In a telescopic steering shaft, an 8 mm square steel rod slides 385 mm in and out of a square steel tube, 12 mm outside with 0.9 mm walls. Design the guide that sits in the tube's mouth, flush with its end, and passes up to 10 N m between the two. Total rotational play at this joint may be no more than 1°, because the operator feels it at the steering ring. At full extension the rod reaches only 40.5 mm into the tube's mouth. It works dry or lightly greased in a clean studio; 80 are needed a year.

Steel on steel would gall here, so the guide is phosphor bronze. It is sawn from square bar, drilled and broached, which suits 80 a year and gives a close square bore.

The bore is 8.02 to 8.03 mm, drawn at 8.025. Square key steel may be 0.036 mm under size (h9), so the loosest pair has 0.066 mm of play. That lets the rod turn 0.066/8 rad each way, or 0.95° in all, inside the 1° allowed. The tightest pair still has 0.02 mm to slide. A bore of 8.06 mm would give 0.86° on a rod of full size, but 0.096 mm of play on the smallest, or 1.4° in all, which misses by 0.4°.

Outside it is 10 mm square, in a tube that is 10.2 mm inside. The 0.1 mm on each side is room for retaining compound, which bonds it in place. That leaves a wall of just under 1 mm, backed by the tube. Sharp outer edges would foul an inside corner radius over 0.34 mm, which square steel tube commonly has. So they have 0.5 mm chamfers, which clear a radius of up to 1 mm.

At 30 mm long it stays fully on the rod at every extension, with 10.5 mm to spare. The length keeps pressure low: at 10 N m each face bears about 940 N on half its width, 4 × 30 mm, or 8 MPa on average. It also holds the rod in line with the tube.

CAD program (OpenSCAD, mm):

```openscad
// Small liner. Bonded in the tube's mouth, and broached to slide on the square rod.

$fn = 96;

SHAFT_SIDES = [8, 12, 16];
LINER_L = 30;
LINER_WALL = 1;
LINER_PLAY = 0.025;  // the bore is held to 8.02 to 8.03
CHAMFER = 0.5;
side = SHAFT_SIDES[0];
eps = 0.01;

module chamfered_square(size, c) {
    hull() {
        square([size, size - 2 * c], center = true);
        square([size - 2 * c, size], center = true);
    }
}

module liner() {
    difference() {
        translate([0, 0, -LINER_L])
            linear_extrude(LINER_L)
                chamfered_square(side + 2 * LINER_WALL, CHAMFER);  // clears the tube's inside corners
        translate([0, 0, -LINER_L / 2])
            cube([side + LINER_PLAY, side + LINER_PLAY, LINER_L + 2 * eps], center = true);
    }
}

liner();
```
